We need a seal between a robot's removable body shell and the top flange of each wheel guard. Spray from the tyre comes from the outboard side; electronics are inboard.

Measure outboard from the guard's bend corner. The flange is flat from 4 mm on. The shell's ledge covers it from 2 mm on. Flat nut heads, which start at 37.5 mm, hold the two faces 1.5 mm apart. The flange is 1,046 mm long, and over the last 2 mm at each end it is only 20 mm wide.

The shell comes off for service, so the seal must stay on the guard and survive being closed again. It carries no weight. Make 200 a year.

The nut heads carry the shell, so this piece only has to fill a 1.5 mm gap. Closed-cell EPDM foam sheet 2.2 mm thick does that when squeezed by about a third, and follows small waves in folded sheet. Open-cell foam would fill the gap too, but soak up the spray and pass it inboard.

The strip is 14 mm wide and lies from 5 to 19 mm off the bend corner. That keeps it on the flat, clear of the bend radius, and 1 mm inside the narrowed ends of the flange. It also puts it inboard of the screws, so their holes in the guard are on the wet side and need no seal of their own.

It runs the full 1,046 mm in one piece, without a joint that could leak. A plain rectangle is laser-cut from sheet without a tool. Adhesive on one face keeps it on the guard when the shell is lifted.

CAD program (CadQuery, mm):

```python
"""Ledge gasket. x counts outboard from the robot's middle, and the guard's bend corner lies at x = 228; y = 0 is the middle of the flange's length, z = 0 its top face."""

import cadquery as cq

SKIN = 2
TAIL_Y = -540
NOSE_Y = 522
GUARD_Y = -8
LAP_FOAM = 2.2  # squeezed to 1.5
SHELL_GAP = 5
LEDGE_GASKET = (233, 247)
TUB_REAR, TUB_FRONT = TAIL_Y + 2 * SKIN + SHELL_GAP, NOSE_Y - SKIN - SHELL_GAP

gasket = (
    cq.Workplane("XY")
    .box(LEDGE_GASKET[1] - LEDGE_GASKET[0], TUB_FRONT - TUB_REAR, LAP_FOAM, centered=False)
    .translate((LEDGE_GASKET[0], TUB_REAR - GUARD_Y, 0))
)

result = gasket
```
